A heated cutting wire grows as it warms, and a sprung pin takes up the slack; this part is the pin's body. It stands on a metal leg 12 thick, in a 13 mm hole where an M5 set screw grips it from the side. From the leg's face, the shoulder of a sliding plunger must rest at 80. The plunger's shank is 7.9 in diameter and 35 long. An M4 screw, 60 long with a head 7 wide and 4 high, pulls it back through a compression spring of 7 outside diameter, 48 long at rest. A strung wire draws the plunger out by 14 and pulls with 20 N. The part also passes up to 4.4 A from leg to wire. With thirteen to a machine, 780 are needed a year.

Current and a sliding fit both point to brass. C360 turns quickly from 14 mm bar, and nickel plating keeps its contact faces clean.

The root is 12.9 in diameter and 12 long, so it slips into the leg's hole and its shoulder sets the height. From there the body runs 80 to the plunger's shoulder. Two 8 mm bores enter from opposite ends and leave a wall 4 thick between them, with a 4.5 hole for the screw.

The rear bore is 52 deep: 48 of spring and 4 of screw head, so at rest the head ends level with the leg's back. The front bore is 36 deep and takes the 35 shank with 1 to spare. With the wire strung, 21 of the shank still lies in its guide. The body's wall is 3 thick, and 2.45 in the root where the set screw presses.

CAD program (FreeCAD, mm):

```python
"""Spring barrel."""

import FreeCAD as App
import Part
from FreeCAD import Vector

Z = Vector(0, 0, 1)
CLEARANCE = {3: 3.4, 4: 4.5, 5: 5.5, 6: 6.6, 8: 9, 10: 11}
LEAD_IN = 0.5  # chamfer on the end that enters a hole
HOLDER_T = 12
PIN_D = 14
PIN_L = 100
PIN_SEAT = 13
EYE_L = 20
SLIP = 0.1  # a pin is so much under its drilled hole
BARREL_L = PIN_L - EYE_L
BARREL_BORE = 8
BARREL_WALL = (40, 44)


def drilled(d, at, along, depth):
    return Part.makeCylinder(d / 2, depth, Vector(*at), along)


def clear(m, at, along, depth):
    return drilled(CLEARANCE[m], at, along, depth)


def turn(profile):
    """Revolves (radius, z) points about z."""
    points = [Vector(r, 0, z) for r, z in profile]
    half = Part.Face(Part.makePolygon(points + points[:1]))
    return half.revolve(Vector(0, 0, 0), Z, 360)


def spigot(hole, length):
    """A chamfered end that hangs from a pin's shoulder on z = 0, and slips into that hole."""
    r = (hole - SLIP) / 2
    return [(r - LEAD_IN, -length), (r, LEAD_IN - length), (r, 0), (PIN_D / 2, 0)]


PIN_ROOT = spigot(PIN_SEAT, HOLDER_T)
BARREL_BORES = [
    drilled(BARREL_BORE, (0, 0, -HOLDER_T), Z, HOLDER_T + BARREL_WALL[0]),
    drilled(BARREL_BORE, (0, 0, BARREL_L), -Z, BARREL_L - BARREL_WALL[1]),
    clear(4, (0, 0, BARREL_L), -Z, BARREL_L - BARREL_WALL[0]),
]

barrel = turn([(0, -HOLDER_T), *PIN_ROOT, (PIN_D / 2, BARREL_L), (0, BARREL_L)])
for bore in BARREL_BORES:
    barrel = barrel.cut(bore)

result = barrel.removeSplitter()
Part.show(result)
```
